An annular piston moves the sealing ring of a DN200 vacuum valve: springs below it close the valve, and compressed air above it, 4 to 7 bar, opens it. It slides up to 5.5 mm along the bore axis in an aluminium chamber of radius 110 to 138 mm, sealed on both walls by O-rings of 3.5 mm cord; six pins with M5 threads, screwed in with thread sealant against the air and running in 10 mm bores above, stand on its top at radius 122 mm, at 15° and every 60° from there, and 36 springs, 15 mm outside, press on its underside at radius 124 mm, at every 30° and 8° to either side of that. The springs push with 4.9 kN when the valve is closed and 6.3 kN when it is open, the chamber reaches 120 °C, service comes after 150,000 closings, and 400 pistons are needed a year.

At the lowest air pressure the piston must still beat 6.3 kN of springs. The full width of the chamber, less the six pin bores, gives 0.4 × (π × (138² − 110²) − 6 × 78.5) = 8.5 kN, which leaves 2.2 kN for seal drag.

It is turned from 6061-T6, the chamber's own kind of metal, so the 0.1 mm gap at each wall stays nearly the same when hot. It is hard anodised 30 µm thick, with the M5 holes plugged, because a bare piston would gall on the bare aluminium of the chamber wherever the two touch, which could score the walls under the seals within the 150,000 closings. Half of the coat grows outward and takes only 0.015 mm from each gap, which leaves 0.085 mm.  Both grooves are cut in one chucking and leave 3.05 mm for the cord. That is 13 % squeeze, kept low because these seals slide.

The height of 6.5 mm gives each 4.1 mm groove a 1.2 mm lip above and below. Pockets 16 mm wide and 2.5 mm deep hold the springs in place and leave about 3 mm of metal to either groove. The M5 holes run right through, so the pins' threads can reach almost to the underside.

The part in build123d (millimetres):

```python
"""Piston."""

from build123d import *

SLIDING_W, SLIDING_H = 4.1, 3.05  # O-ring grooves: width, and room for the cord from root to chamber wall, which squeezes it 13 %
PLAY = 0.1  # gap at each wall as turned; hard anodising 30 µm thick takes 0.015 of it
CHAMBER_RI = 110
CHAMBER_RO = 138
PISTON_H = 6.5
SPRING_R = 124
SPRING_STEP = 8
POCKET_D = 16
PISTON_POCKET = 2.5
PIN_R = 122
PINS = PolarLocations(PIN_R, 6, 15).locations
SPRINGS = [Rot(0, 0, k * SPRING_STEP) * at for at in PolarLocations(SPRING_R, 12) for k in (-1, 0, 1)]  # three at every 30 degrees


def turned(*points):
    """A solid turned about Z from corners (radius, height)."""
    with BuildPart() as part:
        with BuildSketch(Plane.XZ):
            Polygon(*points, align=None)
        revolve(axis=Axis.Z)
    return part.part


def groove(rim, root, middle, width):
    """The corners of a seal groove in a turned profile; a negative width runs downward."""
    return (rim, middle - width / 2), (root, middle - width / 2), (root, middle + width / 2), (rim, middle + width / 2)


def bores(level, places, d, depth):
    """Holes that go down from a height or plane, or up if the depth is negative."""
    plane = level if isinstance(level, Plane) else Plane.XY.offset(level)
    hole = Solid.make_cylinder(d / 2, abs(depth), Plane.XY.offset(min(0, -depth)))
    return [plane.location * (at if isinstance(at, Location) else Pos(at)) * hole for at in places]


inner, outer = CHAMBER_RI + PLAY, CHAMBER_RO - PLAY
with BuildPart() as piston:
    add(turned((inner, 0), (outer, 0), *groove(outer, CHAMBER_RO - SLIDING_H, PISTON_H / 2, SLIDING_W), (outer, PISTON_H),
               (inner, PISTON_H), *groove(inner, CHAMBER_RI + SLIDING_H, PISTON_H / 2, -SLIDING_W)))
    add(bores(0, SPRINGS, POCKET_D, -PISTON_POCKET), mode=Mode.SUBTRACT)
    add(bores(PISTON_H, PINS, 5, PISTON_H), mode=Mode.SUBTRACT)

result = piston.part
```
